- Sliding hood over the terminals of a cable feed unit. It draws off backwards along the cable by hand, with less than 30 N.
- Datum: its front edge.
- Inside, from the front: a flange 57.6 mm square at 6 mm, which should centre the hood; a rubber lip 59.6 mm square (free size) at 8.3 mm, to be bent by 0.5 mm or more a side; then terminals and stays, up to 57.6 mm square, as far as 138.5 mm.
- A gland plate, 71.1 mm square with 3.8 mm corners and 4.5 mm thick over its rim, closes the back flush at 142 mm. It needs a flat ledge to sit on, is welded to it ultrasonically all round, and brings in the cable's load.
- One side carries a label 78 x 38 mm.
- Room outside: 85 mm square.
- IP55, indoors, overhead. Quantity: 30,000 a year.

The hood has to seal at the front yet slide freely, so it is a tapered tube. The mouth is 57.9 mm square inside, and each side opens by 0.75 degrees towards the back. At the lip it measures 58.1 mm, which bends the rubber by about 0.7 mm. The flange has less than 0.25 mm a side, and everything further back has more. Once the mouth has passed the lip, nothing drags.

The same taper lets the moulding core leave through the wide end, with no undercut. PC-ABS V0 with a 1.8 mm wall along the tube keeps the hood light.

The back flares over a 3 mm shoulder to a flange 75.5 mm square, within the room. Inside it, a recess 4.5 mm deep ends in a flat ledge for the plate. The ledge's inner edge is chamfered.

The front edge is rounded by 0.6 mm, so that it rides onto the lip without cutting it. The sides stay flat for the label.

The part in CadQuery (millimetres):

```python
"""Cover."""

import cadquery as cq

LENGTH, FLANGE = 244, 75.5
DRAFT = 0.6
COVER_X, COVER_MOUTH, COVER_R, COVER_WALL, COVER_TAPER, MOUTH_EDGE = 102, 61.5, 2.8, 1.8, 0.75, 0.6
FLANGE_L, SHOULDER_L, FLANGE_R, FLANGE_WALL, FLANGE_EDGE, SKIRT_EDGE = 5.5, 3, 6, 2, 2.5, 1
COVER_L = LENGTH - COVER_X
PLATE_T = 3.5
RIM_H = 1


def across(x, direction=1):
    """The plane square to the unit's axis."""
    return cq.Plane(origin=(x, 0, 0), xDir=(0, 1, 0), normal=(direction, 0, 0))


def drafted(plane, w, h, length, r, taper=DRAFT):
    """A block of w x h on a plane that narrows over its length."""
    profile = cq.Sketch().rect(w, h).vertices().fillet(r)
    return cq.Workplane(plane).placeSketch(profile).extrude(length, taper=taper)


tube, mouth, skirt = COVER_L - FLANGE_L - SHOULDER_L, COVER_MOUTH - 2 * COVER_WALL, FLANGE - 2 * FLANGE_WALL
body = drafted(across(0), COVER_MOUTH, COVER_MOUTH, tube, COVER_R, -COVER_TAPER)
flange = drafted(across(COVER_L, -1), FLANGE, FLANGE, FLANGE_L, FLANGE_R)
# sloping shoulder
shoulder = cq.Solid.makeLoft([body.faces(">X").wires().val(), flange.faces("<X").wires().val()])

cover = body.union(cq.Workplane(obj=shoulder)).union(flange)
cover = (
    cover.edges()
    .filter(lambda e: abs(e.startPoint().x - e.endPoint().x) < 0.01 and 1 < e.Center().x < COVER_L - 1)
    .fillet(FLANGE_EDGE)
)
cover = cover.cut(drafted(across(0), mouth, mouth, COVER_L, COVER_R - COVER_WALL, -COVER_TAPER))
# recess for the gland plate
cover = cover.cut(drafted(across(COVER_L, -1), skirt, skirt, PLATE_T + RIM_H, FLANGE_R - FLANGE_WALL))

cover = cover.faces("<X").edges().fillet(MOUTH_EDGE)
ledge = cover.faces("|X").faces(">X[-2]").val()
cover = cover.newObject(ledge.innerWires()[0].Edges()).chamfer(SHOULDER_L)
back = cover.faces(">X").val()
cover = cover.newObject(back.outerWire().Edges()).fillet(SKIRT_EDGE)

result = cover
```
